Along a robot arm's titanium forearm runs a ribbon of flat cables, 36 mm wide and 2 mm thick, which needs a covered channel. Three saddles on the tube carry it, at 0 and ±171 mm from the middle one, each with two M3 threads 24 mm to either side of the ribbon's middle. At both ends, 199 mm from the middle, a ramp is screwed on from below with two M3 screws, 12 mm to either side. A flat lid goes on once the ribbon lies in place. Low-head shoulder screws are at hand, with a 4 mm shoulder 4.2 mm high and a 7 mm head. Between assembly and a Mars night the temperature falls by 155 K. Two are needed a year.

Two a year don't pay for an extrusion die, so the channel is milled into 10 mm plate of 6061 aluminium, whose outline is laser-cut first. It is 418 mm long.

The groove is 58 mm wide and 6 deep over a 4 mm floor. The ribbon needs only 36, but the saddle screws stand beside it; a 7 mm head leaves 2.5 mm to the ribbon and 1.5 to the wall.

Aluminium shrinks more than titanium: over 171 mm and 155 K by 0.4 mm. So only the middle saddle is fixed, with countersunk screws. At the outer two the shoulder screws run in slots 7 mm long, which allow 1.5 mm either way, and their 4.2 mm shoulders leave the floor free to slide.

Six small tabs along each side take M3 lid screws outside the groove; between them the tray is only 78 mm wide. The ramps' threads are in the floor.

The part in CadQuery (millimetres):

```python
"""Forearm tray. y runs along the forearm from the elbow's axis, with the middle saddle at y = 393; z = 0 is the underside, which lies on the saddles."""

import cadquery as cq

CLEAR = 3.4
SUNK = 6.72  # ISO 10642: head
SADDLE_SCREW = 24
SLOT = (7, 4.3)
TRAY_W = 78
TRAY_T = 10
TRAY_FLOOR = 4
TRAY_GROOVE = 58
TRAY_TAB = 7
START, END = 184, 602
SADDLES = (222, 393, 564)
RAMPS = (194, 592)
TABS = tuple((203 + 76 * k, 12) for k in range(6))
RAMP_SCREW = 12


def tray_outline():
    """Along y, measured from the elbow's axis, with a tab at each lid screw."""
    half, edge = TRAY_W / 2, []
    for y, length in TABS:
        edge += [(half, y - length / 2 - 5), (half + TRAY_TAB, y - length / 2), (half + TRAY_TAB, y + length / 2), (half, y + length / 2 + 5)]
    edge = [(half, START), *edge, (half, END)]
    return edge + [(-x, y) for x, y in reversed(edge)]


def tray_screws():
    return [(s * (TRAY_W / 2 + 1), y) for y, _ in TABS for s in (-1, 1)]


def floor_screws():
    return [(s * RAMP_SCREW, y) for y in RAMPS for s in (-1, 1)]


def saddle_screws(sliding):
    """Those of the middle saddle, or those of the others; all stand beside the ribbon."""
    middle = SADDLES[len(SADDLES) // 2]
    return [(s * SADDLE_SCREW, y) for y in SADDLES if (y != middle) == sliding for s in (-1, 1)]


top = cq.Workplane("XY", origin=(0, 0, TRAY_T))
floor = cq.Workplane("XY", origin=(0, 0, TRAY_FLOOR))

channel = (
    cq.Workplane("XY")
    .polyline(tray_outline()).close()
    .extrude(TRAY_T)
    .edges("|Z").fillet(3.2)
    .cut(floor.center(0, (START + END) / 2).box(TRAY_GROOVE, END - START, TRAY_T, centered=(True, True, False)))
)
channel = (
    channel.copyWorkplane(top)
    .pushPoints(tray_screws() + floor_screws())
    .hole(3, TRAY_T)
)
channel = (
    channel.copyWorkplane(floor)
    .pushPoints(saddle_screws(False))
    .cskHole(CLEAR, SUNK, 90)
)
channel = (
    channel.copyWorkplane(floor)
    .pushPoints(saddle_screws(True))
    .slot2D(*SLOT, angle=90)
    .cutBlind(-TRAY_FLOOR)
)

result = channel
```
